Cover for the camera and video board of a small quadcopter; it also carries two fins and the video antenna. Origin midway between the motors at the frame's underside, nose to -x, mm.

It stands on posts at (-26.8, ±10.5) and (21.6, ±10.5), height 8.6, with 2.9 seats 0.5 deep. M1.6 screws come up to 11.4. The 30 mm square video board lies at 13.2, centred on x = -2.6, and gives off 5 W. Its USB-C plug enters from the left at x = 1.7, height 16. The camera, 13.4 wide, tilts 15 to 45 degrees about (-30.3, height 14.8). Its lens hood is 12.2 wide and its side screws measure 16.2 across the heads; all of it floats 0.6 to each side with the board. Below it a tub 20.2 wide, its front at x = -41.3, comes up to height 8.6 and meets the cover's nose.

The board's sprung carrier, top at 13.2, may lift 0.6 at (-20, ±9.5). Each fin has tabs 3.4 x 1.2 at x = 13.6 and 20.6, y = ±6.9. The antenna sleeve is 2.7 across. Blades sweep 32 mm around (±37, ±47).

It will fall on its back, with up to 20 N. Quantity: 10,000 a year.

A shell that falls on its back needs toughness, so it is PC-ABS with 1.1 mm walls, injection moulded. The core draws straight down, so the outside sets the thickness of the cheeks. They stand flush with the tub, 10.1 mm to each side, and are 1.1 to 1.2 mm thick, rising to 1.5 mm at the nose's front corners, where the inside slopes by 3 degrees. Swelled to 11.3 mm they would be up to 2.4 mm thick, cool slowly and show sink marks, and a panel sunk into each would still leave about 2.3 mm at the nose's front corners.

The blades come within 15 mm of the centreline beside the nose. The nose is 10.1 mm wide to each side, which leaves 4.9 mm. The front legs stand out to 12.4 mm and, seen from above, leave 4.0 mm. A notch about 14 mm wide lets the camera tilt. Along the sides the lower edge rises to about 18.5 mm, so the USB socket looks out beneath it.

The board's 5 W needs moving air. A scoop on the roof feeds an intake, and three louvres on each side and vents behind the cheeks add openings.

Four legs reach down to the posts. Each has a tapered spigot and gives its screw 3.3 mm of thread. Two ribs end at 13.8 mm, 0.6 mm above the carrier, and stop it lifting.

Two side slides form the cheeks, vents and legs. The antenna's seat slants at 17 degrees, across every draw, so it is drilled afterwards, 2.75 mm wide.

The part in CadQuery (millimetres):

```python
"""Canopy."""

import math
import cadquery as cq

DRAFT = 1  # degrees, at the back of the nose's room; the ribs have half of it, the side walls and the camera notch 0.6
SHUT_OFF = 3  # degrees, inside the nose's front, where the mould's halves close on each other in the camera notch
SIDES = (-1, 1)  # left, right
M16_PILOT = 1.3
WALL = 1.1
POST_X, POST_Y, POST_D, POST_TOP = (-26.8, 21.6), 10.5, 4, 8.6
POSTS = [(x, s * POST_Y) for x in POST_X for s in SIDES]
LEG_SPIGOT_D = 2.8
SPIGOT_L = 0.5
NOSE_X, CHIN_W, CHIN_R = -41.3, 20.2, 4
SWAY = 0.6
LIFT_STOP = (-20, 8.5, 1.4)  # x, inner face and length of the ribs over the board's carrier
CRADLE_Z = 12
CRADLE_T = 1.2
CRADLE_TOP = CRADLE_Z + CRADLE_T
FIN_SEAT = (8.5, 5.5, 23, 0.11, 0.36)  # a point of the flat shoulder under the fins, and its fall along x and y


def seat_z(x, y):
    x0, y0, z0, along, outward = FIN_SEAT
    return z0 - along * (x - x0) - outward * (y - y0)


def on_seat(x, y):
    return y, seat_z(x, y)


HULL = [(-29, (6.6, 25.5), (9, 20.6), (9.3, 17.4)),
        (-24.4, (7.3, 26.4), (9.7, 20.6), (10, 17.4)),
        (-17.5, (7.3, 26.4), (10.3, 20.4), (10.7, 17.6)),
        (-15.5, (7.3, 26.3), (10.9, 20.2), (11.4, 18.2)),
        (-12.2, (7.1, 25.8), (12.3, 20.2), (13.2, 19)),
        (-4, (6.9, 24.8), (12.4, 20.4), (13.5, 19.2)),
        (2, (6.6, 24), (12.4, 20.5), (13.5, 19.3)),
        (8.5, on_seat(8.5, 5.5), on_seat(8.5, 11.7), (12.6, 19.7)),
        (14.5, on_seat(14.5, 4.4), on_seat(14.5, 10.2), (10.8, 19.5)),
        (22.5, on_seat(22.5, 4.2), on_seat(22.5, 9.5), (10, 18.9)),
        (25.5, on_seat(25.5, 4.2), on_seat(25.5, 8.1), (8.6, 18.9)),
        (28, (4.2, 19.6), (6.8, 18.6), (7.4, 17.3)),
        (30.5, (4, 18), (5.7, 17.3), (6.2, 16))]
HULL_RADII = (1.6, 0.9, 0.8)
NOSE = [(0, NOSE_X, CHIN_W / 2), (15.2, NOSE_X, CHIN_W / 2), (22.4, -37.9, CHIN_W / 2)]  # z, front, half width; flush with the tub, which keeps the cheeks thin
BROW = [NOSE[-1], (23.9, -37.1, 9.9), (25.3, -36.1, 9.3), (26.2, -34.6, 7.4)]
NOSE_ROOM_W, NOSE_END = 18, -24.8
NOSE_NOTCH = [(-45, 7), (-34.4, 7, 3), (-27.4, 2.9, 0.6)]
CHEEK_VENT = [(-24.7, 25.1, 0.2), (-22.2, 22.8, 0.4), (-24.7, 20.2, 0.2)]  # x, z
LOWER_EDGE = [(-60, POST_TOP), (-24.7, POST_TOP), (-24.5, 12.4), (-22.3, 14.8), (-18.7, 16.1), (-16.5, 16.4), (-12.6, 18.1), (-3, 18.5), (5.7, 18.5), (11.1, 18.9), (15.6, 16.4), (19.3, 12.2),
              (19.5, POST_TOP), (23.8, POST_TOP), (29.8, 13.6), (31, 15.4), (50, 15.4)]  # x, z
LEG_TOP, LEG_PILOT_DEPTH = 14, 3.6  # pilot holes
SCOOP = [(-3.2, 3.6, 28, 5.4), (8.5, 3.2, 25.6, 5), (21, 2.4, 22.6, 3.4)]  # x, half width and height of its top, half width at the roof
SCOOP_FOOT_X = -1.2
INTAKE_X, INTAKE_W = -5, 8.4
RAMP = [(-22.6, 1.6, -0.3), (-20.6, 2.4, 0.3), (-15, 2.4, 0.3), (-11, 4, 0.55), (-4.5, 4, 0.8)]  # x, half width, depth
SPINE = [(10.5, 24.6), (23.8, 28.8), (26.4, 19.6)]  # ridge's start, its peak, foot of its end wall (x, z)
SPINE_R, SPINE_LEAN, SPINE_END_T = 1.7, 9, 2
SPINE_SLOT = (17, 25, 3.4, 1)  # x, z, length, height
TAIL_BAY = (27.5, 2, 7.6)  # x, length, width
LOUVRE_X, LOUVRE_PITCH, LOUVRE_Y, LOUVRE_RUN, LOUVRE_W = -9.2, 3.9, (8.2, 11.1), 3.9, 1.3
BLISTER = [(13.8, 10.5, 18.9, 18.5), (22.5, 10.8, 19, 15.5), (30.2, 7.1, 16.9, 14.7)]  # x, half width, top, bottom
ANTENNA_AT = (28, 23.5)
ANTENNA_RISE = 17
ANTENNA_SEAT = (2.75, 6)  # diameter, depth from the sleeve's end
TAB_X = (13.6, 20.6)
TAB_Y = 6.9
TAB_L = 3.4
TAB_T = 1.2


def outline(points, workplane):
    """A closed wire on the workplane through (x, y) or (x, y, corner radius)."""
    if sum(a[0] * b[1] - a[1] * b[0] for a, b in zip(points, [*points[1:], points[0]])) < 0:
        points = points[::-1]
    corners, edges, ends = [cq.Vector(*p[:2]) for p in points], [], []
    for k, p in enumerate(points):
        here = corners[k]
        if len(p) < 3 or not p[2]:
            ends.append((here, here, None))
            continue
        a, b = (corners[k - 1] - here).normalized(), (corners[(k + 1) % len(points)] - here).normalized()
        half = math.acos(a.dot(b)) / 2
        ends.append((here + a * (p[2] / math.tan(half)), here + b * (p[2] / math.tan(half)), here + (a + b).normalized() * (p[2] / math.sin(half) - p[2])))
    for (start, end, middle), following in zip(ends, ends[1:] + ends[:1]):
        if middle is not None:
            edges.append(cq.Edge.makeThreePointArc(start, middle, end))
        edges.append(cq.Edge.makeLine(end, following[0]))
    wire = cq.Wire.assembleEdges(edges).moved(cq.Location(workplane.plane))
    return workplane.newObject([wire]).toPending()


def both_sides(half):
    """A plan outline from its right half."""
    return [*half, *[(p[0], -p[1], *p[2:]) for p in reversed(half) if p[1]]]


def both_flanks(half):
    """A cross-section (y, z) from its right half."""
    return [*half, *[(-p[0], *p[1:]) for p in reversed(half)]]


def inset(points, by, closed=True):
    """The same line moved to its left; corner radii follow."""
    out = []
    for k, p in enumerate(points):
        ways = [(cq.Vector(*points[j % len(points)][:2]) - cq.Vector(*points[j - 1][:2])).normalized() for j in (k, k + 1) if closed or 0 < j < len(points)]
        a, b = (cq.Vector(-w.y, w.x) for w in (ways[0], ways[-1]))
        moved = cq.Vector(*p[:2]) + (a + b) * (by / (1 + a.dot(b)))
        radius = [max(p[2] - math.copysign(1, a.cross(b).z) * by, 0.2)] if len(p) > 2 and p[2] else []
        out.append((moved.x, moved.y, *radius))
    return out


def side_view(points, y=0):
    return outline(points, cq.Workplane("XZ", origin=(0, y, 0)))


def section(points, x):
    return outline(points, cq.Workplane("YZ", origin=(x, 0, 0)))


def plan(points, z):
    return outline(points, cq.Workplane("XY", origin=(0, 0, z)))


def loft(sections, ruled=True):
    return cq.Workplane(obj=cq.Solid.makeLoft([s.val() for s in sections], ruled))


def lean(height, angle=DRAFT):
    return height * math.tan(math.radians(angle))


def spigot(d, z):
    """A tapered spigot that hangs from height z."""
    r = d / 2
    profile = [(0, z - SPIGOT_L), (r - lean(SPIGOT_L, 10), z - SPIGOT_L), (r, z), (r, z + 0.2), (0, z + 0.2)]
    return side_view(profile).revolve(360, (0, 0, 0), (0, 1, 0))


def hull_body(by):
    sunk = lambda x, points, fall: (x, *[(y, z - fall) for y, z in points])  # the tail slopes steeply, so its room lies lower
    rows = [*HULL[:-2], sunk(HULL[-2][0], HULL[-2][1:], 0.2 * by), sunk(HULL[-1][0] + by, HULL[-1][1:], 0.85 * by)]
    sections = []
    for x, roof, shoulder, skirt in rows:
        line = [(skirt[0] + lean(skirt[1], 0.6), -by), (*skirt, HULL_RADII[2]), (*shoulder, HULL_RADII[1]), (*roof, HULL_RADII[0]), (0, roof[1])]
        sections.append(section(both_flanks(inset(line, by, closed=False)[:-1]), x))
    return loft(sections)


def nose_body(by):
    def level(z, front, half):
        half = min(half - by * 0.8, NOSE_ROOM_W / 2 + WALL - by - lean(z - POST_TOP, 0.6)) if by else half
        ends = by * (1 + lean(z - POST_TOP))
        ahead = by * (1 + lean(min(z, NOSE[-2][0]) - POST_TOP, SHUT_OFF))
        return plan(both_sides([(front + ahead, half, CHIN_R - by), (NOSE_END - ends, half, 0.4 if by else 1)]), z - by * (0.3 + 0.7 * max(z - NOSE[-1][0], 0) / (BROW[-1][0] - NOSE[-1][0])))

    return loft([level(*row) for row in NOSE]).union(loft([level(*row) for row in BROW], ruled=bool(by)))


def scoop_body(by, front=0):
    """The air scoop on the roof; `front` draws it out ahead."""
    (x0, *first), (x1, *second) = SCOOP[:2]
    rows = [(x0 - front, *(a - (b - a) * front / (x1 - x0) for a, b in zip(first, second))), SCOOP[1], (SCOOP[2][0] - by, *SCOOP[2][1:])]
    sections = []
    for x, half, top, foot in rows:
        drop = top - seat_z(x, FIN_SEAT[1]) + 0.4
        line = [(foot + (foot - half) * 0.7, top - 1.7 * drop - by), (half, top, 0.6), (0, top)]
        sections.append(section(both_flanks(inset(line, by, closed=False)[:-1]), x))
    return loft(sections)


def spine_body(by):
    """The ridge between the fins, which houses the video antenna."""
    start, peak, foot = SPINE
    rise = (peak[1] - start[1]) / (peak[0] - start[0])
    sections = []
    for x in (start[0] + 3 * by, foot[0] + 1):
        top, low, radius = start[1] + rise * (x - start[0]) - by, foot[1] - 2 - by, SPINE_R - by
        half = radius * math.tan(math.radians(45 - SPINE_LEAN / 2)) + 0.05
        sections.append(section(both_flanks([(half + lean(top - low, SPINE_LEAN), low), (half, top, radius)]), x))
    back, slope = by * SPINE_END_T / WALL, (foot[0] - peak[0]) / (peak[1] - foot[1])
    end = [(peak[0] - back - 3 * slope, peak[1] + 3), (foot[0] - back + 6 * slope, foot[1] - 6), (foot[0] + 6, foot[1] - 6), (foot[0] + 6, peak[1] + 3)]
    return loft(sections).cut(side_view(end, 10).extrude(20))


def roof_z(x):
    a, b = next((a, b) for a, b in zip(HULL, HULL[1:]) if b[0] >= x)
    return a[1][1] + (b[1][1] - a[1][1]) * (x - a[0]) / (b[0] - a[0])


def ramp_body(by):
    """The hollow in the roof that leads air to the scoop."""
    return loft([section(both_flanks([(half - 0.6 + by / 2, roof_z(x) - deep - by), (half + 1 + by / 2, roof_z(x) - deep + 2.4 - by)]), x) for x, half, deep in RAMP])


def canopy_body(by=0):
    """The canopy as one solid, or with `by` the room so far inside it."""
    return (
        hull_body(by)
        .cut(ramp_body(by))
        .union(nose_body(by))
        .union(scoop_body(by, front=by))
        .union(spine_body(by))
    )


def under_canopy():
    return side_view([*LOWER_EDGE, (LOWER_EDGE[-1][0], -30), (LOWER_EDGE[0][0], -30)], 40).extrude(80)


def side_vents(side):
    """The vent behind the cheek and the slot in the spine, each drawn out sideways from inside the shell."""
    x, z, length, height = SPINE_SLOT
    along_spine = cq.Workplane("XZ", origin=(x, side * 0.5, z)).transformed(rotate=(0, 0, ANTENNA_RISE))
    slot = outline(both_sides([(-length / 2, height / 2, 0.45), (length / 2, height / 2, 0.45)]), along_spine)
    return [face.extrude(-side * 8) for face in (side_view(CHEEK_VENT, side * 5), slot)]


def camera_notch():
    """It opens upward by 0.6 degrees on each side."""
    edge = both_sides(NOSE_NOTCH)[::-1]
    return loft([plan(inset(edge, -lean(z - BROW[-1][0], 0.6) - 0.1), z) for z in (POST_TOP - 1, BROW[-1][0] + 1)])


ANTENNA = cq.Workplane("XY", origin=(ANTENNA_AT[0], 0, ANTENNA_AT[1])).transformed(rotate=(0, 90 - ANTENNA_RISE, 0))


def canopy_moulding():
    canopy = canopy_body()
    for side in SIDES:
        # Blister beside the fin
        canopy = canopy.union(loft([section([(side * y, z) for y, z in ((half - 1.3, top + 0.6), (half, top), (half, bottom), (half - 1.3, bottom - 0.8))], x) for x, half, top, bottom in BLISTER]))
        # Legs, each run back into the wall
        leg = [(POST_D / 2 - 0.05, POST_TOP - 1), (POST_D / 2 - 0.15, LEG_TOP, 1.2)]
        for x in POST_X:
            place = (x, side * POST_Y, 0)
            rounded = side_view([(0, POST_TOP - 1), *leg, (0, LEG_TOP)]).revolve(180, (0, 0, 0), (0, side, 0))
            straight = side_view(both_flanks(leg)).extrude(side * POST_D / 2)
            canopy = canopy.union(rounded.translate(place)).union(straight.translate(place))
    canopy = canopy.cut(canopy_body(WALL)).cut(under_canopy())

    # The scoop's mouth overhangs the intake
    mouth = [(SCOOP[0][0] - 0.3, SCOOP[0][2] + 0.4), (SCOOP_FOOT_X, roof_z(SCOOP_FOOT_X)), (SCOOP_FOOT_X, 20), (INTAKE_X, 20), (INTAKE_X, SCOOP[0][2] + 0.4)]
    intake = both_sides([(INTAKE_X, INTAKE_W / 2), (SCOOP[0][0] - 0.3, SCOOP[0][3] + 0.3), (0, SCOOP[0][3] + 0.3)])
    canopy = canopy.cut(side_view(mouth, INTAKE_W).extrude(2 * INTAKE_W).intersect(plan(intake, 0).extrude(30)))

    # Openings through the top: louvres, fin slots, camera notch, tail bay
    louvre_rise = LOUVRE_Y[1] - LOUVRE_Y[0]
    louvre_l = math.hypot(LOUVRE_RUN, louvre_rise) + LOUVRE_W
    louvre_angle = math.degrees(math.atan2(louvre_rise, LOUVRE_RUN))
    for side in SIDES:
        louvres = (
            cq.Workplane("XY", origin=(0, 0, 19.6))
            .pushPoints([(LOUVRE_X + k * LOUVRE_PITCH + LOUVRE_RUN / 2, side * sum(LOUVRE_Y) / 2) for k in range(3)])
            .slot2D(louvre_l, LOUVRE_W, side * louvre_angle)
            .extrude(10)
        )
        fin_slots = (
            cq.Workplane("XY", origin=(0, 0, 19.6))
            .pushPoints([(x, side * TAB_Y) for x in TAB_X])
            .rect(TAB_L + 0.1, TAB_T + 0.1)
            .extrude(10)
        )
        canopy = canopy.cut(louvres).cut(fin_slots)
    canopy = canopy.cut(camera_notch())
    canopy = canopy.cut(cq.Workplane("XY", origin=(TAIL_BAY[0], 0, 20)).box(*TAIL_BAY[1:], 10))
    for side in SIDES:
        for vent in side_vents(side):
            canopy = canopy.cut(vent)

    # Ribs that stop the board's carrier from lifting
    x, y, length = LIFT_STOP
    for side in SIDES:
        rib = (
            cq.Workplane("XY", origin=(x, side * (y + POST_Y) / 2, CRADLE_TOP + SWAY))
            .rect(length, POST_Y - y)
            .extrude(10, taper=-DRAFT / 2)
            .intersect(hull_body(WALL / 3))
        )
        canopy = canopy.union(rib)

    for x, y in POSTS:
        canopy = canopy.union(spigot(LEG_SPIGOT_D, POST_TOP).translate((x, y, 0)))
    for x, y in POSTS:  # pilot holes
        canopy = canopy.cut(cq.Solid.makeCone(M16_PILOT / 2 + 0.05, M16_PILOT / 2, LEG_PILOT_DEPTH + SPIGOT_L, cq.Vector(x, y, POST_TOP - SPIGOT_L)))
    return canopy


# the antenna's sleeve is pushed in here from inside, whip first, and glued
antenna_seat = ANTENNA.circle(ANTENNA_SEAT[0] / 2).extrude(-ANTENNA_SEAT[1])

result = canopy_moulding().cut(antenna_seat)
```
